- One of two pivots of a solar panel hinge that opens once in orbit. It also carries the coil spring that opens the hinge.
- Datum: the fork's outer face, z = 0; plus points outward.
- Fork ear: 6 mm thick, 5 mm bore; the pin stays fixed in it, by a set screw in the ear.
- Eye ear: from z = -6.1 to -12.1, 4 mm bore; it turns on the pin through up to 180 degrees. Nothing may stand beyond z = -12.1, where cables pass.
- Spring: 18 coils of 1.2 mm wire, 9 mm mean diameter, from z = 0.8 to 25.4. It is wound up by as much as 295 degrees and must not wander off.
- About 100 N of shear at launch.
- Vacuum, dry lubricant only.
- 300 a year.

Pivot and spring arbor share one axis, so they are one turned pin in 303 stainless.

The fork's seat is 4.98 mm and the eye's journal 3.96 mm. The step between them ends 0.1 mm inside the fork, so the turning eye never rubs on it. At the journal, 100 N over 12.3 mm² is 8 MPa.

Winding shrinks the spring. After 295 degrees its mean diameter falls to 9 × 18 / 18.82 = 8.6 mm, so its inside is 7.4 mm. The arbor is 6.8 mm, which still leaves it free. It is 26 mm long, 0.6 mm past the last coil.

A 9.5 mm head keeps the spring on, so the spring is slipped over the journal end before the pin goes into the hinge. The arbor's shoulder stops against the fork and sets the depth.

The model, in CadQuery:

```python
"""Spring pin. Fixed in the fork, whose outer face is z = 0; its journal runs in the eye."""

import cadquery as cq

EAR = 6
JOURNAL_D = 4
PIN_D = 5
ARBOR_D = 6.8
ARBOR_L = 26
LEAD_IN = 0.4

seat, journal = PIN_D / 2 - 0.01, JOURNAL_D / 2 - 0.02
pin = (
    cq.Workplane("XZ")
    .polyline([
        (0, -2 * EAR),
        (journal - LEAD_IN, -2 * EAR),
        (journal, -2 * EAR + LEAD_IN),
        (journal, 0.1 - EAR),
        (seat, 0.6 - EAR),
        (seat, 0),
        (ARBOR_D / 2, 0),
        (ARBOR_D / 2, ARBOR_L),
        (4.75, ARBOR_L),
        (4.75, ARBOR_L + 2.5 - 0.3),
        (4.75 - 0.3, ARBOR_L + 2.5),
        (0, ARBOR_L + 2.5),
    ])
    .close()
    .revolve(360, (0, 0, 0), (0, 1, 0))
)

result = pin
```
